- Holds and shields two motor drivers between the front arms of a rover. A separate cover will close its top and flanks and must come off for service.
- Datum: lower rear edge, on the rover's centreline.
- A frame tube lies against the rear face, with two M6 bolts 55.5 mm up and 90 mm apart. Two more M6 bolts pass down through the bottom, 101.5 mm ahead and 90 mm apart.
- Each driver is 56 mm long fore and aft, 128 mm across its ears and 30 mm high, with M4 holes 114 mm apart. Their middles lie 56.5 and 176.5 mm ahead.
- A 20 mm cable bundle enters at the rear, 84 mm up. Two 9 mm cables leave in front, 105 mm up and 32 mm apart.
- Turning axle ends on either side leave a width of 166 mm, cover included.
- Gravel and dust; one a year.

One folded strip does the job without welding. I cut it from 1.5 mm 5052 sheet, 153 mm wide, and bend it into a floor 252 mm long, two end walls 138.5 mm high and two 18 mm lips turned inward. All four bends are parallel. The flanks stay open, because the cover brings its own.

The floor bolts have their heads in the 64 mm gap between the drivers, so either driver can be removed without loosening the case. Four 4.5 mm holes take the drivers' screws. The lips have four 3.3 mm pilots for the cover's tapping screws.

The rear wall has a 25 mm hole for a grommet round the bundle, and the front wall two 16 mm holes for sleeves that grip the motor cables. The blank is too large for the tumbler, so its edges are broken by hand before folding. Powder coating follows.

The part in CadQuery (millimetres):

```python
"""Driver case. x points forward and z up; the origin lies under the floor, midway between its two M6 bolts, 101.5 ahead of the brief's datum."""

import cadquery as cq

RIGHT = -1
LEFT = 1


def row(count, pitch, centre=0):
    return [centre + (k - (count - 1) / 2) * pitch for k in range(count)]


TRUSS_TUBE_W = 25
HALF = TRUSS_TUBE_W / 2
SHEET = 1.5
CLEAR = {3: 3.4, 4: 4.5, 5: 5.5, 6: 6.6, 8: 9, 10: 11}  # ISO 273 medium
TAPPING_PILOT = 3.3
GROMMET_HOLE = 25
RAIL_Z = 255.5
UPPER_TIE_AT, LOWER_TIE_AT = (-114, RAIL_Z), (0, 124.5)
BEND_R = 2
DRIVE_DRIVER_LENGTH, DRIVE_DRIVERS_X = 100, (-45, 75)  # the driver's length, and the x of the two drivers' middles
EAR = 14
CASE_REAR_X, CASE_LENGTH, CASE_W, CASE_Z, CASE_H, CASE_LIP = UPPER_TIE_AT[0] + HALF, 252, 160, 200, 140, 18
CASE_BOLTS_Y, CASE_SCREWS_Y, CASE_PORT_Z, CASE_PORT_Y, CORD_GRIP_HOLE = row(2, 90), row(2, 110), 305, 16, 16
BUNDLE_D = 20
TIE_FOOT = 6
CASE_INLET_Z = UPPER_TIE_AT[1] + HALF + TIE_FOOT + BUNDLE_D / 2

CASE_FRONT_X = CASE_REAR_X + CASE_LENGTH
CASE_SCREWS = [(x, y) for x in (CASE_REAR_X + CASE_LIP - 6, CASE_FRONT_X - CASE_LIP + 6) for y in CASE_SCREWS_Y]
DRIVER_HOLES = [(x, y) for x in DRIVE_DRIVERS_X for y in row(2, DRIVE_DRIVER_LENGTH + EAR)]

top, a, b = CASE_H - SHEET, CASE_REAR_X, CASE_FRONT_X
width = CASE_W - 2 * (SHEET + BEND_R)
middle = (a + b) / 2

# the folded strip: floor, two end walls and their lips
inside = (
    cq.Workplane("XY", origin=(middle, 0, SHEET))
    .box(CASE_LENGTH - 2 * SHEET, width + 2, top - 2 * SHEET, centered=(True, True, False))
    .edges("|Y")
    .fillet(BEND_R)
)
opening = cq.Workplane("XY", origin=(middle, 0, top / 2)).box(
    CASE_LENGTH - 2 * CASE_LIP, width + 2, top, centered=(True, True, False)
)
case = (
    cq.Workplane("XY", origin=(middle, 0, 0))
    .box(CASE_LENGTH, width, top, centered=(True, True, False))
    .edges("|Y")
    .fillet(BEND_R + SHEET)
    .cut(inside)
    .cut(opening)
)

floor = cq.Workplane("XY")
lips = cq.Workplane("XY", origin=(0, 0, top - SHEET))
rear = cq.Workplane("YZ", origin=(a, 0, 0))
front = cq.Workplane("YZ", origin=(b - SHEET, 0, 0))

case = (
    case
    .cut(floor.pushPoints(DRIVER_HOLES).circle(CLEAR[4] / 2).extrude(SHEET))
    .cut(floor.pushPoints([(LOWER_TIE_AT[0], y) for y in CASE_BOLTS_Y]).circle(CLEAR[6] / 2).extrude(SHEET))
    .cut(rear.pushPoints([(y, UPPER_TIE_AT[1] - CASE_Z) for y in CASE_BOLTS_Y]).circle(CLEAR[6] / 2).extrude(SHEET))
    .cut(lips.pushPoints(CASE_SCREWS).circle(TAPPING_PILOT / 2).extrude(SHEET))
    .cut(rear.pushPoints([(0, CASE_INLET_Z - CASE_Z)]).circle(GROMMET_HOLE / 2).extrude(SHEET))
    .cut(
        front.pushPoints([(side * CASE_PORT_Y, CASE_PORT_Z - CASE_Z) for side in (RIGHT, LEFT)])
        .circle(CORD_GRIP_HOLE / 2)
        .extrude(SHEET)
    )
)

result = case
```
